A hand crank turns this worm to raise the arm of a drilling machine; the arm must stay up when the crank is released.

- Datum: z = 0 over the wheel's axis, z along the worm toward the crank.
- Wheel: bronze, 22 teeth of module 2, rim 16 mm wide, axis 33.6 mm from the worm's. One crank turn moves it one tooth.
- Thrust bearing AXK 2035 between two hardened washers AS 2035 (20 x 35 mm, 4 mm thick in all) starts at z 27.4.
- Bronze bush, bore 16 mm, from z 27.7 to 69.4.
- A loose 15 mm ring follows, then the crank: 12 mm thick from z 84.7, with a 12 mm square hole, held endwise by an M6 screw.
- The housing's end wall is at z -16.5.
- Load: 1530 N along the worm, toward the crank; about 4.4 N m from the hand.
- Oiled, in a closed box. 200 a year.

Holding the load decides the thread. One start with a 6.3 mm lead on a 23 mm pitch diameter gives a lead angle of 5.0 degrees, so the worm locks while friction stays above about 0.08. A thinner worm would be steeper and hold less surely.

The thread is 23 mm long and 27 mm over its tips. Behind it a 17 mm neck, just under the 18 mm root, lets the threading tool run out. A collar 34 mm across and 3 mm thick passes the 1530 N to the thrust bearing. The journal runs in the bush with 0.05 mm of play and ends in a square for the crank, tapped M6.

I turn it from 42CrMo4, journal first, then hold it by that journal for the worm. Thread and journal are hardened, the journal ground and the flanks polished, because they slide on bronze under load.

The model, in build123d:

```python
"""Lift worm. One right-hand start, self-locking. Origin over the wheel's axis, z toward the crank."""

from math import cos, pi, radians, tan
from build123d import *

X, Y, Z = Vector(1, 0, 0), Vector(0, 1, 0), Vector(0, 0, 1)
CUT = Mode.SUBTRACT
PLAY = 0.05  # running fits, off the shaft
COARSE = {3: 0.5, 4: 0.7, 5: 0.8, 6: 1, 8: 1.25, 10: 1.5, 12: 1.75}
TAP_DEPTH = {3: 7, 4: 9, 5: 13, 6: 14, 8: 17}  # blind threads
MODULE = 2
PRESSURE_ANGLE = 20
LIFT_RACK_T = 12
LIFT_RACK_Y = 57.6
LIFT_TEETH = 14
LIFT_SHIFT = 0.45
LIFT_HELIX = 5
WHEEL_TEETH = 22
LIFT_PITCH = pi * MODULE / cos(radians(LIFT_HELIX))
LIFT_PINION_R, LIFT_WHEEL_R = (teeth * LIFT_PITCH / (2 * pi) for teeth in (LIFT_TEETH, WHEEL_TEETH))
WORM_D, WORM_L, WORM_SHAFT_D, WORM_SQUARE = 23, 23, 16, 12
WORM_NECK_D = 17
WORM_NECK_R = 1
WORM_COLLAR_D = 34
WORM_COLLAR_T = 3
WORM_ROOT_R = 0.5
LIFT_WHEEL_Y = LIFT_RACK_Y + LIFT_RACK_T - MODULE * (1 - LIFT_SHIFT) + LIFT_PINION_R
LIFT_BOX_Y = 110
LIFT_BOSS_H = 42
WORM_SHOULDER = LIFT_BOX_Y - LIFT_WHEEL_Y
CRANK_T = 12
CRANK_ANGLE = 34
CRANK_HUB_L = 15
CRANK_Y = LIFT_BOX_Y + LIFT_BOSS_H + CRANK_HUB_L + 0.3
WORM_SQUARE_Z, WORM_END = CRANK_Y - LIFT_WHEEL_Y, CRANK_Y - LIFT_WHEEL_Y + CRANK_T - 0.5


def facing(at, way, turn=0):
    """A place whose z points along way; its x is the nearest to +x (+y for a way along x), turned about way."""
    way = Vector(way).normalized()
    lead = Y if abs(way.X) > 0.999 else X
    return Location(Plane(at, lead - way * lead.dot(way), way)) * Rot(0, 0, turn)


def outline(points, plane=Plane.XY):
    """A closed outline through (u, v) or (u, v, corner radius)."""
    with BuildSketch() as sketch:
        with BuildLine():
            Polyline(*[p[:2] for p in points], close=True)
        make_face()
        for u, v, radius in (p for p in points if len(p) > 2):
            fillet(sketch.vertices().sort_by_distance((u, v, 0))[0], radius)
    return plane * sketch.sketch


def turned(profile, mode=Mode.ADD):
    """Revolves (radius, z) or (radius, z, corner radius) about z."""
    revolve(outline(profile, Plane.XZ), Axis.Z, mode=mode)


def rounds(d, places, way, length, mode=Mode.ADD):
    with Locations(*[facing(at, way) for at in places]):
        Cylinder(d / 2, length, align=(Align.CENTER, Align.CENTER, Align.MIN), mode=mode)


def drilled(d, places, way, depth):
    rounds(d, places, way, depth, CUT)


def tapped(d, places, way, depth):
    """A blind thread, with its core drilled three pitches deeper."""
    drilled(d, places, way, depth)
    drilled(round(d - COARSE[d], 1), places, way, depth + 3 * COARSE[d])


def tooth_gap(middle, module=MODULE):
    """One gap of a rack, as (along the rack, above the pitch line)."""
    half, lean = pi * module / 4, tan(radians(PRESSURE_ANGLE))
    root, top = -1.25 * module, 1.25 * module
    return [(middle + side * (half + h * lean), h) for side, h in ((-1, root), (1, root), (1, top), (-1, top))]


def worm_blank():
    """The worm before its thread and square are cut, as (radius, z)."""
    tip_r, shaft_r, neck_r = WORM_D / 2 + MODULE, (WORM_SHAFT_D - PLAY) / 2, WORM_NECK_D / 2
    start, neck, collar = -WORM_L / 2, WORM_L / 2, WORM_SHOULDER - WORM_COLLAR_T
    return [(tip_r - 1.5, start), (tip_r, start + 1.5), (tip_r, neck), (neck_r, neck, WORM_NECK_R), (neck_r, collar, WORM_NECK_R), (WORM_COLLAR_D / 2, collar),
            (WORM_COLLAR_D / 2, WORM_SHOULDER), (shaft_r, WORM_SHOULDER, WORM_ROOT_R), (shaft_r, WORM_END - 1), (shaft_r - 1, WORM_END)]


with BuildPart() as worm:
    turned([(0, -WORM_L / 2), *worm_blank(), (0, WORM_END)])
    gap = outline([(WORM_D / 2 + h, u / cos(radians(LIFT_HELIX))) for u, h in tooth_gap(0)], Plane.XZ)
    groove = Solid.sweep(gap.face(), Wire([Edge.make_helix(LIFT_PITCH, LIFT_PITCH, WORM_D / 2)]), is_frenet=True)
    for k in range(-3, 2):
        add(Pos(0, 0, (k + 0.3) * LIFT_PITCH) * Rot(0, 0, 0.3 * 360) * groove, mode=CUT)
    with BuildSketch(Plane.XY.offset(WORM_SQUARE_Z)):
        Circle(WORM_SHAFT_D)
        Rectangle(WORM_SQUARE - PLAY, WORM_SQUARE - PLAY, rotation=CRANK_ANGLE, mode=CUT)
    extrude(amount=CRANK_T, mode=CUT)
    tapped(6, [(0, 0, WORM_END)], -Z, TAP_DEPTH[6])

result = worm.part
```
